A lever at the back of a potato cutter drives a carriage forward along rods. This stand holds the rods' rear ends and the lever's pivot. Datum: stroke axis, 140 mm above the worktop, and the stand's front face.

- Three 12 mm rods shoulder on the front face, 64 mm left, right and below. Their M8 tails are 28 mm long and take 6.8 mm nuts.
- Pivot axis: crosswise, 67 mm below and 56 mm behind. The hub is 99.2 mm long. The bolt has a 12.8 mm body, 110.5 mm long, then a 21 mm M10 end.
- Lever and links swing through the middle, within 24 mm of centre, from above.
- V trough: outer faces 39.5 mm from the axis, flanks 48 mm wide, entering 15.6 mm.
- Suction cups: 84 mm each side, 22 mm behind, tops 112 mm below, with 8 × 2 mm collars and M5 studs.
- Load: 1,330 N rearward at the pivot.
- Wet kitchen; 20,000 a year.

The lever has to swing through from above, so the head is an open V yoke with a boss for each upper rod. I sand-cast it in grey iron with the legs, feet and pivot lugs in one piece, then mill, drill and powder coat it.

The lugs grow straight out of the legs, 100 mm apart inside and 10 mm thick. One is bored 13 mm for the bolt's body and the other 10.2 mm for its thread. The shoulder can then clamp on one lug without squeezing the pair together.

The thrust pulls each lug back with 665 N, 55 mm from the lower rod. If that rod holds it all, the yoke bends most at its apex. I thicken it there from 16 to 20 mm, which brings the stress from about 65 to 45 MPa. The 28 mm rod tail still takes its nut, with 1.2 mm to spare.

Seats cut into the V at 39.5 mm carry the trough.

The part in FreeCAD (millimetres):

```python
"""Rear stand. The origin is on the stroke's axis, at the front face; y points up and z rearward."""

import math

import FreeCAD as App
import Part
from FreeCAD import Vector

AXIS_Z = 140  # the stroke's axis above the counter, from which PIVOT_Z is measured too; PIVOT_Y and REAR_Y are measured rearward from the front of the cutter's front stand
SAND_DRAFT = 1.2
EDGE = 1.5  # radius on the edges of castings
WINDOW_R = 4
STAND_T, SPAN = 16, 216  # SPAN: between the stands
ROD_AT = 64
ROD_HOLE = 8.5
ROD_XY = [(-ROD_AT, 0), (ROD_AT, 0), (0, -ROD_AT)]  # the third rod, under the trough
OPENING, BOSS_D, BLEND = 77, 23, 4
YOKE, YOKE_R = 116, 13
APEX_T, APEX_R, APEX_INSET = 20, 24, 2  # the yoke is thicker behind its apex, where the third rod takes the lever's thrust
LEG_X, LEG_INNER_X, LEG_Y = 144, 134, -47  # a leg lies between two arcs with these centres
REAR_LEG_R = 82
LEG_INNER_R = 92
FOOT_X, FOOT_W, FOOT_T, FOOT_L, FOOT_HOLE_AT, FOOT_HOLE, SPOT_D = 84, 32, 8, 31, 22, 5.5, 11
CUP_H = 28
COLLAR_SUNK = 2
SOLE = CUP_H - AXIS_Z
NUT_SEAT = SOLE + FOOT_T - 0.7
LUG_X, LUG_T, LUG_ROOT, LUG_R = 55, 10, 14.4, 12
PIVOT_Y = 288
PIVOT_Z = 73
PIVOT_BORE = 13
PIVOT_HOLE = 10.2
REAR_Y = STAND_T + SPAN
SEAT, SEAT_R, TONGUE_W = 39.5, 3, 48  # the trough's rear end lies in a recess of this stand

# directions across and along the yoke's right arm
ACROSS = Vector(math.sqrt(0.5), -math.sqrt(0.5), 0)
ALONG = Vector(math.sqrt(0.5), math.sqrt(0.5), 0)


def heading(a, b):
    """The direction from a to b, in degrees."""
    return math.degrees(math.atan2(b.y - a.y, b.x - a.x))


def beside_arm(w, centre, r, way):
    """The point at r from the centre, on the line along the right arm at w from the axis.

    way is 1 for the upper of the two such points, -1 for the lower.
    """
    half = math.sqrt(r**2 - (centre.dot(ACROSS) - w) ** 2)
    return ACROSS * w + ALONG * (centre.dot(ALONG) + way * half)


def drafted(side, inset, z, height, angle):
    """A drafted plate, symmetrical about x = 0, with the yoke's two middle corners moved in by inset.

    side lists the arcs of its right side, counterclockwise: centre, radius (negative if hollow),
    and the directions of the outward normal at both ends. Lines join the arcs.
    """
    corner = Vector(0, -math.sqrt(2) * (YOKE / 2 - YOKE_R), 0)
    window = Vector(0, -math.sqrt(2) * (OPENING / 2 - WINDOW_R), 0)
    arcs = [(corner, YOKE_R - inset, -135, -45)] + side
    arcs += [(window, -WINDOW_R - inset, 135, 45)]
    arcs += [(Vector(-c.x, c.y, 0), r, 180 - b, 180 - a) for c, r, a, b in reversed(side)]
    wires = []
    for h in (0, height):
        shrink = h * math.tan(math.radians(angle))
        curves = []
        for c, r, a, b in arcs:
            points = []
            for t in (a, (a + b) / 2, b):
                t = math.radians(t)
                points.append(
                    c + Vector((r - shrink) * math.cos(t), (r - shrink) * math.sin(t), z + h)
                )
            curves.append(points)
        edges = []
        for points, following in zip(curves, curves[1:] + curves[:1]):
            edges.append(Part.Arc(*points).toShape())
            if points[2].distanceToPoint(following[0]) > 1e-6:
                edges.append(Part.LineSegment(points[2], following[0]).toShape())
        wires.append(Part.Wire(edges))
    return Part.makeLoft(wires, True, True)


def cast_foot():
    sections = []
    for z in (0, FOOT_L):
        inset = z * math.tan(math.radians(SAND_DRAFT))
        w, t = FOOT_W / 2 - inset, FOOT_T / 2 - inset
        y = SOLE + FOOT_T / 2
        sections.append(
            Part.makePolygon(
                [
                    Vector(FOOT_X - w, y - t, z),
                    Vector(FOOT_X + w, y - t, z),
                    Vector(FOOT_X + w, y + t, z),
                    Vector(FOOT_X - w, y + t, z),
                    Vector(FOOT_X - w, y - t, z),
                ]
            )
        )
    foot = Part.makeLoft(sections, True, True)
    ends = [
        e
        for e in foot.Edges
        if e.CenterOfMass.z > FOOT_L - 0.01 and abs(e.CenterOfMass.x - FOOT_X) > 1
    ]
    foot = foot.makeFillet(FOOT_W / 2 - 1, ends)
    upper = max(foot.Faces, key=lambda f: f.CenterOfMass.y)
    return foot.makeFillet(0.8, upper.Edges)


def cast_rear_stand():
    """A stand as cast: the yoke on two legs with feet. z = 0 is its inner face."""
    boss = Vector(ROD_AT, 0, 0)
    inner = Vector(LEG_INNER_X, LEG_Y, 0)
    outer = Vector(LEG_X, LEG_Y, 0)

    # centres of the blends: yoke to leg, leg to boss, boss to opening
    yoke_leg = beside_arm(YOKE / 2 + BLEND, inner, LEG_INNER_R + BLEND, -1)
    boss_yoke = beside_arm(OPENING / 2 - BLEND, boss, BOSS_D / 2 + BLEND, -1)
    span = (outer - boss).Length
    to_leg = (outer - boss) * (1 / span)
    r = BOSS_D / 2 + BLEND
    along = (span**2 + r**2 - (REAR_LEG_R - BLEND) ** 2) / (2 * span)
    leg_boss = boss + to_leg * along + Vector(to_leg.y, -to_leg.x, 0) * math.sqrt(r**2 - along**2)

    a = heading(inner, yoke_leg)
    b = heading(leg_boss, outer)
    c = heading(boss, leg_boss)
    d = heading(boss, boss_yoke) + 360
    side = [
        (yoke_leg, -BLEND, -45, a),
        (inner, LEG_INNER_R, a, -130),  # the legs run on below the soles
        (outer, -REAR_LEG_R, 60, b),
        (leg_boss, -BLEND, b, c),
        (boss, BOSS_D / 2, c, d),
        (boss_yoke, -BLEND, d, 135),
    ]
    stand = drafted(side, 0, 0, STAND_T, SAND_DRAFT)

    # each leg ends within its foot
    stand = stand.cut(
        Part.makeBox(2 * LEG_X, 20, STAND_T + 2, Vector(-LEG_X, SOLE + 0.5 - 20, -1))
    )
    edges = [
        e
        for e in stand.Edges
        if abs(e.CenterOfMass.z - STAND_T / 2) > STAND_T / 2 - 0.01
        and e.CenterOfMass.y > SOLE + 1
    ]
    stand = stand.makeFillet(EDGE, edges)

    rod = Vector(0, -ROD_AT, 0)
    low = beside_arm(YOKE / 2 - APEX_INSET - BLEND, rod, APEX_R - BLEND, 1)
    high = beside_arm(OPENING / 2 + APEX_INSET + BLEND, rod, APEX_R - BLEND, 1)
    a, b = heading(rod, low), heading(rod, high)
    apex = [(low, BLEND, -45, a), (rod, APEX_R, a, b), (high, BLEND, b, 135)]
    thickening = drafted(apex, APEX_INSET, STAND_T, APEX_T - STAND_T, 10)

    foot = cast_foot()
    other_foot = foot.mirror(Vector(0, 0, 0), Vector(1, 0, 0))
    return stand.fuse(foot).fuse(other_foot).fuse(thickening).removeSplitter()


def lug():
    """A pivot lug of the rear stand, about x = 0; the cheeks are milled down to the stand's outer face."""
    y, z = PIVOT_Z - AXIS_Z, PIVOT_Y - REAR_Y
    draft = math.tan(math.radians(SAND_DRAFT))
    top = z + LUG_R
    foot_w = LUG_R + 1.5
    top_w = foot_w - (top - EDGE) * draft
    points = [(y - foot_w, EDGE), (y + foot_w, EDGE), (y + top_w, top), (y - top_w, top)]
    outline = Part.makePolygon([Vector(-LUG_T, v, w) for v, w in points + points[:1]])
    side = Part.Face(outline).extrude(Vector(2 * LUG_T, 0, 0))
    side = side.makeFillet(
        LUG_R,
        [
            e
            for e in side.Edges
            if e.CenterOfMass.z > top - 0.01 and abs(e.CenterOfMass.y - y) > 1
        ],
    )
    root = LUG_ROOT / 2
    milled = root - (STAND_T - EDGE) * draft
    points = [
        (-root, EDGE),
        (root, EDGE),
        (milled, STAND_T),
        (LUG_T / 2, STAND_T),
        (LUG_T / 2, top),
        (-LUG_T / 2, top),
        (-LUG_T / 2, STAND_T),
        (-milled, STAND_T),
    ]
    outline = Part.makePolygon([Vector(u, 0, w) for u, w in points + points[:1]])
    front = Part.Face(outline).extrude(Vector(0, -AXIS_Z, 0))
    return side.common(front)


def machined(casting, rod_hole):
    """The casting with the trough's seat, the rod holes, and holes in the feet, spot-faced on both sides."""
    seat_w = TONGUE_W + SEAT_R
    seat = Part.makeBox(seat_w, seat_w, STAND_T, Vector(-SEAT, -SEAT, 0))
    seat = seat.makeFillet(
        SEAT_R, [e for e in seat.Edges if abs(e.CenterOfMass.z - STAND_T / 2) < 0.01]
    )
    seat.rotate(Vector(0, 0, 0), Vector(0, 0, 1), 45)
    stand = casting.cut(seat)
    for x, y in ROD_XY:
        stand = stand.cut(Part.makeCylinder(rod_hole / 2, APEX_T, Vector(x, y, 0)))
    for y, d, depth in (
        (SOLE, FOOT_HOLE, FOOT_T),
        (SOLE, SPOT_D, COLLAR_SUNK),
        (NUT_SEAT, SPOT_D, COLLAR_SUNK),
    ):
        for x in (-FOOT_X, FOOT_X):
            stand = stand.cut(
                Part.makeCylinder(d / 2, depth, Vector(x, y, FOOT_HOLE_AT), Vector(0, 1, 0))
            )
    return stand


stand = machined(cast_rear_stand(), ROD_HOLE)
for x, d in ((LUG_X, PIVOT_BORE), (-LUG_X, PIVOT_HOLE)):
    pivot = Part.makeCylinder(
        d / 2,
        LUG_ROOT,
        Vector(x - LUG_ROOT / 2, PIVOT_Z - AXIS_Z, PIVOT_Y - REAR_Y),
        Vector(1, 0, 0),
    )
    stand = stand.fuse(lug().translated(Vector(x, 0, 0))).cut(pivot)

result = stand.removeSplitter()
Part.show(result)
```
